A camera unit of about 2.5 kg stands on a mast above a robot, and the mast has to lift out of its foot by hand for transport. The foot has a bore of 45.2 mm, 55 deep; from its bottom, a hand knob with an 8 mm shoulder and a 5.5 mm point, 4 long, comes in from one side at 30 mm, and the camera unit's sleeve, also 45.2, seats at 565 mm and is bonded on. A 7 mm cable runs up inside, the unit's centre of mass is 170 mm above its seat, and bumps reach 5 g; 30 a year, outdoors.

Foot and sleeve call for a 45 mm outside, so the choice left is the wall. Drawn 6063 tube, 45 x 2.5, only has to be sawn to 565 mm and drilled once.

At 5 g the camera unit pushes with 123 N, 680 mm above the foot's rim. That is 83 Nm, or 25 MPa in the tube, far below what 6063-T6 yields at. The 40 mm bore passes the cable easily.

The one hole is 5.8 mm, through the near wall only, 30 mm up. The knob's point enters it and stops the mast turning or lifting out, while the knob's 8 mm shoulder presses on the wall round it. The hole lies inside the foot, where it doesn't weaken the free length.

The model, in build123d:

```python
"""Mast tube."""

from build123d import *

MAST_FOOT_Z = 635
MAST_TUBE = 45
MAST_WALL = 2.5
MAST_TOP = 1215
MAST_KNOB_AT = 45
ORIGIN = [(0, 0)]
ADD, CUT = Mode.ADD, Mode.SUBTRACT


def face_at(origin, outward, x_dir=None):
    """The plane of a face, with its z pointing out of the piece."""
    return Plane(origin, x_dir=x_dir or ((0, 1, 0) if outward[0] else (1, 0, 0)), z_dir=outward)


def slab(outline, z0, z1, mode=ADD, plane=Plane.XY):
    """Extrudes an outline, or a list of them, from z0 to z1 of the plane."""
    faces = [plane.offset(z0) * face for face in (outline if isinstance(outline, list) else [outline])]
    extrude(faces, z1 - z0, dir=plane.z_dir, mode=mode)


def rounds(points, d, z0, z1, mode=CUT, plane=Plane.XY):
    """Holes, or with ADD round bosses."""
    slab([Face(Wire.make_circle(d / 2, Plane((*p, 0)))) for p in points], z0, z1, mode, plane)


SIDES = [face_at((0, 0, 0), way) for way in ((1, 0, 0), (-1, 0, 0), (0, 1, 0), (0, -1, 0))]


def side_point(side, z):
    """The point at height z in the middle of an upright face."""
    return [(0, z * side.y_dir.Z)]


MAST_LENGTH = MAST_TOP - MAST_FOOT_Z - 15

with BuildPart() as part:  # it only stands in the foot: the knob presses on it, and the knob's point enters a hole
    rounds(ORIGIN, MAST_TUBE, 0, MAST_LENGTH, ADD)
    rounds(ORIGIN, MAST_TUBE - 2 * MAST_WALL, 0, MAST_LENGTH)
    rounds(side_point(SIDES[3], MAST_KNOB_AT - 15), 5.8, 0, MAST_TUBE, plane=SIDES[3])

result = part.part
```
